Needed: the top of a surgical robot's cart, 50 a year. It goes on from above, round the arm's seat. Datum: floor z = 0, centre line y = 0, +x toward the user.

- Rests on four pillars with M5 threads, tops at z = 794, x = -206 and -86, y = ±82.
- Opens over the arm's Ø160 mounting plate, whose top is at z = 757, x = -146; a rubber spill collar of bore 164 is bonded round that opening.
- A hollow cap covers x -250 to 20, y ±112, with the underside of its rim at z = 797.3; screw heads and collar have room inside it.
- Touch panel, 178 x 216 mm, tilted 21°, centred on the surface at x = 102, z = 748. Its body is 148 x 196 mm and 14 deep.
- Stop button for a 16 mm hole, square to the same slope at x = 4, y = 126.
- Side covers end at z = 765 at the back and 679 at the user's end; their faces are at y = ±160. The end covers stop at the same heights, with their faces at x = -252 and 252.
- Wiped with disinfectant; spills must run off.

One formed shell gives a top without seams, so spills have nowhere to enter but the openings. I vacuum form it in ABS V0 and paint it. The 3 mm wall puts the surface at z = 797, which is 0.3 mm under the cap.

It runs level to about x = -44, falls at 21° to carry panel and button, and levels out at z = 711. The rim hangs 31 mm below the surface all along and stops 0.8 mm above the side covers. It has 2° of draft to leave the tool, and the outer edge is rounded by 7 mm.

The four pillars alone don't hold up the user's end: from the front ones at x = -86 to the edge at x = 250, 336 mm hang free. Beside the window the two strips with their rims have 39,000 mm⁴, so 10 N at the edge bends the ABS (2200 N/mm²) by 10 x 336³ / (3 x 2200 x 39,000) = 1.5 mm, and the deck drops through its 0.8 mm seam onto the covers. So I ask the frame's designer for two rubber-tipped props of Ø20, 58 mm high, bonded on the frame's top plate (z = 650) at x = 226, y = ±104. They meet the level end from below, at z = 708, where it is flat from x = 214 to 245, and the deck still lifts off. From pillars to props it spans 312 mm, and 50 N in the middle bends it by 50 x 312³ / (48 x 2200 x 39,000) = 0.4 mm, half the seam.

The arm's opening is Ø164, as the collar needs, and leaves the whole mounting plate in reach from above. The panel's window is 150 x 200 mm, cut straight down and shifted 2 mm back, because the tilted body leans that way under the surface. The four 5.5 mm screw holes lie under the cap, out of sight. They are outside the spill collar, though, and fluid can creep in through the 0.3 mm gap, so each screw gets a ring of silicone sealant under its head.

The part in CadQuery (millimetres):

```python
"""Deck."""

import math
import cadquery as cq

CLEAR = {2.5: 2.9, 3: 3.4, 4: 4.5, 5: 5.5, 6: 6.6, 8: 9, 10: 11, 12: 13.5}  # ISO 273, medium


def sin(degrees):
    return math.sin(math.radians(degrees))


def cos(degrees):
    return math.cos(math.radians(degrees))


def tan(degrees):
    return math.tan(math.radians(degrees))


def four(x, y):
    """The corners of a centred rectangle."""
    return [(x, y), (-x, y), (-x, -y), (x, -y)]


COVER_T = 3
BACK_CORNER = 45
USER_CORNER = 32
DECK_HIGH, DECK_LOW, DECK_KNEE, DECK_SLOPE, DECK_RIM, DECK_DRAFT = 797, 711, -25, 21, 31, 2
DECK_FOOT = DECK_KNEE + (DECK_HIGH - DECK_LOW) / tan(DECK_SLOPE)
CART_HALF = 160
ARM_X = -146


def under_deck_line(drop):
    """All that lies under the top of the arm cart's deck, or under a line that far below it."""
    shift = drop * tan(DECK_SLOPE / 2)
    foot, low = DECK_FOOT - shift, DECK_LOW - drop
    knee, high = DECK_KNEE - shift, DECK_HIGH - drop
    a = (80 + drop) * tan(DECK_SLOPE / 2)
    b = (100 - drop) * tan(DECK_SLOPE / 2)
    return (
        cq.Workplane("XZ")
        .moveTo(400, low)
        .lineTo(foot + a, low)
        .tangentArcPoint((foot - a * cos(DECK_SLOPE), low + a * sin(DECK_SLOPE)), relative=False)
        .lineTo(knee + b * cos(DECK_SLOPE), high - b * sin(DECK_SLOPE))
        .tangentArcPoint((knee - b, high), relative=False)
        .lineTo(-400, high)
        .lineTo(-400, 600)
        .lineTo(400, 600)
        .close()
        .extrude(300, both=True)
    )


DECK_PILLARS = [(ARM_X + x, y) for x, y in four(60, 82)]

DECK_ENDS, DECK_EDGE, DECK_HOLE = (-252, 250), 7, 164
PANEL_WIDE = 216
PANEL_BEZEL = 10


def on_slope(x, y):
    return cq.Plane(
        origin=(x, y, DECK_HIGH - (x - DECK_KNEE) * tan(DECK_SLOPE)),
        xDir=(cos(DECK_SLOPE), 0, -sin(DECK_SLOPE)),
        normal=(sin(DECK_SLOPE), 0, cos(DECK_SLOPE)),
    )


TOUCH_PANEL, CART_STOP = on_slope(102, 0), on_slope(4, 126)


def deck_body(inset):
    def plan(z):
        lean = inset + (z - DECK_HIGH + DECK_RIM) * tan(DECK_DRAFT)
        x0, x1, y = DECK_ENDS[0] + lean, DECK_ENDS[1] - lean, CART_HALF + 1 - lean
        r0, r1 = BACK_CORNER - lean, USER_CORNER + 3 - lean
        return (
            cq.Workplane("XY", origin=(0, 0, z))
            .moveTo(x0 + r0, -y)
            .lineTo(x1 - r1, -y)
            .tangentArcPoint((x1, r1 - y), relative=False)
            .lineTo(x1, y - r1)
            .tangentArcPoint((x1 - r1, y), relative=False)
            .lineTo(x0 + r0, y)
            .tangentArcPoint((x0, y - r0), relative=False)
            .lineTo(x0, r0 - y)
            .tangentArcPoint((x0 + r0, -y), relative=False)
            .close()
            .val()
        )

    def on_rim(edge):
        c = edge.Center()
        return edge.BoundingBox().zmin > DECK_LOW - 10 and abs(c.y) + max(0, abs(c.x) - 200) * 9 > 100

    block = cq.Solid.makeLoft([plan(DECK_LOW - DECK_RIM - 15), plan(DECK_HIGH + 5)], True)
    return (
        cq.Workplane(obj=block)
        .intersect(under_deck_line(inset))
        .edges()
        .filter(on_rim)
        .fillet(DECK_EDGE - inset)
    )


def deck_holes():
    pillars = (
        cq.Workplane("XY", origin=(0, 0, DECK_HIGH + 1))
        .pushPoints(DECK_PILLARS)
        .circle(CLEAR[5] / 2)
        .extrude(-(COVER_T + 2.5))
    )
    stop = cq.Workplane(CART_STOP).workplane(offset=1).circle(16.5 / 2).extrude(-(COVER_T + 2.5))
    return pillars, stop


def deck_window():
    return (
        cq.Workplane("XY", origin=(TOUCH_PANEL.origin.x - 2, 0, DECK_LOW - 20))
        .rect(150, PANEL_WIDE - PANEL_BEZEL - 6)
        .extrude(DECK_HIGH)
        .edges("|Z")
        .fillet(9)
    )


def deck_trimmed():
    arm_hole = (
        cq.Workplane("XY", origin=(ARM_X, 0, DECK_LOW - 20))
        .circle(DECK_HOLE / 2)
        .extrude(DECK_HIGH)
    )
    return (
        deck_body(0)
        .cut(deck_body(COVER_T))
        .cut(under_deck_line(DECK_RIM))
        .cut(arm_hole)
        .cut(deck_window())
    )


deck = deck_trimmed()
for holes in deck_holes():
    deck = deck.cut(holes)

result = deck
```
